We need the piece that ties a motion platform's steel base to a concrete floor. It sits in an inside corner where two square tubes meet at 90°. Both tubes are 40 mm high with 2 mm walls, lie on the floor and have edges rounded to 4 mm; the joint between them is welded down the corner. An M12 expansion anchor goes through your piece, with a 24 mm washer, and is set and tightened from above. Nothing else stands within 60 mm of the corner. The worst case is the full payload on the deck's front edge, which pulls 0.8 kN upward on one anchor. The floor is cleaned wet. Four per platform, 400 a year.

The tab has to pass 0.8 kN from an anchor into two tubes. A flat piece of S235 does that. It is cut by laser with its hole, welded to both tubes and painted with the frame.

It is 40 x 40 mm and 6 mm thick. The tubes' lower edges are round up to 4 mm, so a 4 mm plate would touch no flat side; 6 mm leaves 2 mm against the flat for the weld. The 14 mm hole lies 20 mm from each tube, so the washer's rim stays 8 mm clear of them. If only one 35 mm weld carried the pull, the plate beside it would bend at 800 × 20/(35 × 6²/6) = 76 MPa, but the weld would fail: a fillet with a 2 mm throat, which suits the tubes' 2 mm walls, would see 800 × 20/(35 × 2²/6) = 686 MPa. So both sides must be welded over their full 35 mm. The hole then lies 12.4 mm from the centroid of the two welds, and so do their outer ends, measured along the diagonal. With 3573 mm³ as the welds' second moment, taken as lines, the outer ends carry 800/70 + 800 × 12.4²/3573 = 46 N per mm, or 23 MPa in the throat.

The inner corner is cut off by 5 mm to clear the weld between the tubes. The opposite corner, which carries nothing, is cut off by 14 mm.

CAD program (CadQuery, mm):

```python
"""Anchor tab. It lies on the floor in a corner of the frame, welded to both tubes."""

import cadquery as cq

CLEAR = {3: 3.4, 4: 4.5, 5: 5.5, 6: 6.6, 8: 9, 10: 11, 12: 14, 14: 15}
ANCHOR, TAB_SIDE, TAB_T, TAB_CLIP, TAB_TIP = 12, 40, 6, 5, 14  # four tabs for M12 expansion anchors, in the corners behind the front end and the rear ties

TAB_OUTLINE = [(TAB_CLIP, 0), (TAB_SIDE, 0), (TAB_SIDE, TAB_SIDE - TAB_TIP), (TAB_SIDE - TAB_TIP, TAB_SIDE), (0, TAB_SIDE), (0, TAB_CLIP)]
TAB_HOLE = (TAB_SIDE / 2, TAB_SIDE / 2)

result = (
    cq.Workplane("XY")
    .polyline(TAB_OUTLINE)
    .close()
    .pushPoints([TAB_HOLE])
    .circle(CLEAR[ANCHOR] / 2)
    .extrude(TAB_T)
)
```
